In the cubicle that receives a substation's 10 kV supply, the switch's hand mechanism needs a chamber of its own, shut off from live parts; this part is its floor and back, 150 a year. From the cubicle's front and foot, the floor lies at 1130 mm, between side walls 496 mm apart with 3 mm inside bends and 2 mm thick front flanges, which its front edge is welded behind, and the roof's underside at 1848 mm; the mechanism reaches 200 mm back, and live metal, which needs 120 mm of air, begins at 375 mm. On the middle line a 25 mm switch shaft passes back at 1250 mm, and the 26 mm foot of a bolt guide stands in the floor 64 mm from the front; wires pass back 185 mm to the left at 1330 mm, the cable door's seal needs a face from 1090 to 1105 mm, and an arc behind can reach 10 kPa.

Floor, back and sealing face are one piece of 2 mm sheet steel, laser-cut and folded seven times, so the chamber has no seam along its rear lower edge.

The back stands 220 mm from the front. That clears the mechanism by 20 mm and leaves 375 - 222 = 153 mm of air to live metal. At the front the sheet turns down by 40 mm, which gives the door's seal its face. Between the folds of its side flanges the piece is 488 mm wide, so the sealing face ends 4 mm short of each side wall and misses the bends there.

The shaft has a 28 mm hole, so that it can't rub. The bolt guide's hole is close, 26.2 mm, because it locates the guide for welding. A 40 mm hole takes the wires in a grommet.

An arc would press on the back with 0.496 x 0.718 m x 10 kPa = 3.6 kN. Held only along its foot, the back doesn't bear that: the push bends it there with 3.6 kN x 0.718 m / 2 = 1.3 kN m, and 2 mm sheet of this width folds at about 0.1 kN m. Plain edges also leave slots at the sides and under the roof, which let hot gas through to the hand mechanism. So the piece has a 15 mm flange along each side, turned forward on the back and down on the floor, 496 mm over the pair and welded to the side walls. The 4 mm notches at the flanges' ends are filled with weld. Another 15 mm flange runs along the top, turned forward at 1848 mm and screwed to the roof with five 4.8 mm tapping screws. The roof's designer is asked for five 6 mm holes to match, 214.5 mm from the front and 100 mm apart about the middle line. The back's flanges reach forward to 222 - 15 = 207 mm, 7 mm clear of the mechanism.

Held by its foot and these flanges, a sheet of this shape is bent with at most 0.078 x 10 kPa x (0.496 m)² = 0.19 kN m on each metre, just under the 0.1 / 0.49 = 0.2 kN m at which it folds. Flat sheet will still bow between them, and only an arc test can prove it.

CAD program (OpenSCAD, mm):

```openscad
// Incoming bulkhead.

$fn = 96;

SHEET = 2;
PIPE_HOLE = 40;
FLANGE = 40;
RIM = 15;  // flanges along the sides and the top
HV_W = 500;
HV_H = 1850;
SWITCH_Z = 1250;
BULKHEAD_Y = 220;
BULKHEAD_Z = 1130;
SHAFT_D = 25;
WIRE_SPOT = [-185, 1330];
INTERLOCK_Y = 64;
BOLT_GUIDE_FOOT = 26;
PILOT = 3.9;
ROOF_SCREWS = [-200, -100, 0, 100, 200];
FLAT_W = HV_W - 6 * SHEET;  // between the folds of the side flanges
eps = 0.1;

// Points of an arc about a centre, from one angle to another.
function arc(centre, r, from, to, steps = $fn / 4) =
    [for (k = [0:steps]) let (a = from + (to - from) * k / steps)
        centre + r * [cos(a), sin(a)]];

// The section of the folded sheet, in y and z. Inside radii are SHEET.
module section() {
    upper = [BULKHEAD_Y - SHEET, BULKHEAD_Z + SHEET];
    lower = [3 * SHEET, BULKHEAD_Z - 2 * SHEET];
    roof = HV_H - SHEET;
    crown = [BULKHEAD_Y - SHEET, roof - 2 * SHEET];
    front = BULKHEAD_Y + SHEET - RIM;
    bottom = BULKHEAD_Z - FLANGE;

    polygon(concat(
        [[front, roof - SHEET]],
        arc(crown, SHEET, 90, 0),
        arc(upper, SHEET, 0, -90),
        arc(lower, 2 * SHEET, 90, 180),
        [[SHEET, bottom], [2 * SHEET, bottom]],
        arc(lower, SHEET, 180, 90),
        arc(upper, 2 * SHEET, -90, 0),
        arc(crown, 2 * SHEET, 0, 90),
        [[front, roof]]
    ));
}

// A side flange with its fold, which leaves the flat at x = 0, turns toward y and runs along z.
module rim(length) {
    fold = [0, 2 * SHEET];

    linear_extrude(length)
        polygon(concat(
            [[-eps, 0]],
            arc(fold, 2 * SHEET, -90, 0),
            [[2 * SHEET, RIM], [SHEET, RIM]],
            arc(fold, SHEET, 0, -90),
            [[-eps, SHEET]]
        ));
}

// The flanges of one side: forward on the back, down on the floor.
module side_rims() {
    translate([FLAT_W / 2, BULKHEAD_Y + SHEET, BULKHEAD_Z + SHEET])
        mirror([0, 1, 0])
            rim(HV_H - BULKHEAD_Z - 4 * SHEET);
    translate([FLAT_W / 2, 3 * SHEET, BULKHEAD_Z])
        rotate([-90, 0, 0])
            rim(BULKHEAD_Y - 4 * SHEET);
}

// A hole through the upright sheet, at x and z.
module wall_hole(d, spot) {
    translate([spot[0], BULKHEAD_Y - eps, spot[1]])
        rotate([-90, 0, 0])
            cylinder(d = d, h = SHEET + 2 * eps);
}

difference() {
    union() {
        rotate([90, 0, 90])
            linear_extrude(FLAT_W, center = true)
                section();
        side_rims();
        mirror([1, 0, 0])
            side_rims();
    }

    wall_hole(PIPE_HOLE, WIRE_SPOT);
    wall_hole(SHAFT_D + 3, [0, SWITCH_Z]);
    translate([0, INTERLOCK_Y, BULKHEAD_Z - SHEET - eps])
        cylinder(d = BOLT_GUIDE_FOOT + 0.2, h = SHEET + 2 * eps);
    for (x = ROOF_SCREWS)
        translate([x, BULKHEAD_Y + SHEET - RIM / 2, HV_H - 2 * SHEET - eps])
            cylinder(d = PILOT, h = SHEET + 2 * eps);
}
```
